Needed: 200 a year of the part that holds a frameless motor behind the reduction gear in a robot's elbow. All positions run from the gear's rear face, on the common axis.

- **Gear:** 107 mm across, with a pilot 66.95 across and 2 high. Eight M5 screws on a 96 mm circle pass through the gear and this part into the housing.
- **Housing:** its ledge faces the gear at 5, with an 86 mm bore from 5 to 15.
- **Front bearing, 6805 (25 × 37 × 7):** 3.5 to 10.5.
- **Stator:** 69.95 mm outside, bonded in, iron from 16.5 to 38.5, windings 5 longer at each end. The rotor runs 0.5 inside it.
- **End plate:** seats at 46, with a pilot 69.95 across and 2 long. Four M3 screws on a 76.5 mm circle, each 7.5° clockwise of an M5 screw, seen from the end plate.

Beyond 15, stay within 90 mm diameter, because cables pass there. Up to 290 N m crosses the screwed joint in an emergency stop. The motor's heat must get out.

Everything here is round and depends on one axis, so I turn it from 6061-T6, which also carries the stator's heat to the flange and housing. Stator bore and bearing seat are cut in one chucking: the end plate centres the rear bearing on the stator bore, so a second setting, easily 0.05 out, would tilt the shaft and make the air gap of 0.5 uneven.

The flange is 107 across and 5 thick, clamped between gear and ledge. With eight M5 screws at about 6 kN and a friction of 0.15, it holds 8 × 6000 × 0.15 × 0.048 = 346 N m, above the 290.

A recess 67 across and 2.2 deep takes the gear's pilot. A land of 85.8 centres the part in the housing. Behind it the outside drops to 83, clear of the cables. That leaves a 6.5 wall round the stator, enough for the M3 threads in its end. A step at 16.5 stops the stator's iron, and a lip of 1.3 stops the bearing.

The part in OpenSCAD (millimetres):

```openscad
// Elbow motor casing. The gear's rear face is at z = 40, and z runs toward the end plate.

$fn = 192;

bearing_outside = 37;  // 6805
bearing_width = 7;
H7 = 0.005;  // a slip seat's clearance on the radius
LEAD = 0.5;  // lead-in chamfer of pilots and seats
POINT = 0.3;  // length of a drill's point, times its diameter

gear_r = 53.5;
front = 40;
gear_pilot = 33.5;
bolt_r = 48;
bolt_clear = 5.5;  // M5, ISO 273
bolt_count = 8;
flange = 5;
ledge_r = 43;
casing_r = 41.5;
stator_d = 70;
stator_iron = 22;
stator_end = 5;

plate_screw = 3;
plate_pitch = 0.5;
plate_thread = 8;

PILOT = 2;  // length of the pilots on gear and end plate
PLATE_ANGLES = [15, 105, 195, 285];

seat = front + flange;  // the ledge that the cartridge is screwed to
front_bearing = front + PILOT + 1.5;
floor_z = front_bearing + bearing_width;
stack = floor_z + 1 + stator_end;  // where the stator's iron begins
rear_bearing = stack + stator_iron + stator_end + 0.5;
casing_end = rear_bearing + PILOT;
plate_r = (stator_d / 2 + casing_r) / 2;

function xy(p) = [p[0], p[1]];
function toward(a, b, c) = a + (b - a) / norm(b - a) * c;

// A closed outline in which each corner [u, v, c] is broken by c.
function chamfered(points) = let (n = len(points)) [
    for (i = [0 : n - 1])
        let (p = points[i],
             here = xy(p),
             before = xy(points[(i + n - 1) % n]),
             after = xy(points[(i + 1) % n]))
        each len(p) > 2
            ? [toward(here, before, p[2]), toward(here, after, p[2])]
            : [here]
];

// Places on a bolt circle, facing up.
module circle_of(r, z, angles) {
    for (a = angles)
        rotate([0, 0, a]) translate([r, 0, z]) children();
}

module plain(d, depth) {
    rotate_extrude($fn = 96)
        polygon([[0, 1], [d / 2, 1], [d / 2, -depth], [0, -depth - POINT * d]]);
}

module tapped(m, thread, pitch) {
    d = m - pitch;
    depth = thread + 1.6 * pitch;
    rotate_extrude($fn = 96)
        polygon([[0, 1], [m / 2, 1], [m / 2, -thread], [d / 2, -thread],
                 [d / 2, -depth], [0, -depth - POINT * d]]);
}

module motor_casing_profile() {
    stator = stator_d / 2;
    bearing_seat = bearing_outside / 2 + H7;
    polygon(chamfered([
        [gear_pilot, front, LEAD],
        [gear_r, front, LEAD],
        [gear_r, seat, LEAD],
        [ledge_r - 0.1, seat],
        [ledge_r - 0.1, seat + 6],
        [casing_r, seat + 9],
        [casing_r, casing_end, LEAD],
        [stator, casing_end, LEAD],
        [stator, stack],
        [stator - 1, stack],
        [stator - 1, floor_z],
        [bearing_seat, floor_z, LEAD],
        [bearing_seat, front_bearing],
        [bearing_seat - 1.5, front_bearing],
        [bearing_seat - 1.5, front + PILOT + 0.2],
        [gear_pilot, front + PILOT + 0.2]
    ]));
}

module motor_casing_holes() {
    circle_of(bolt_r, front, [for (k = [0 : bolt_count - 1]) (k + 0.5) * 360 / bolt_count])
        rotate([180, 0, 0]) plain(bolt_clear, flange + 1);
    circle_of(plate_r, casing_end, PLATE_ANGLES)
        tapped(plate_screw, plate_thread, plate_pitch);
}

difference() {
    rotate_extrude() motor_casing_profile();
    motor_casing_holes();
}
```
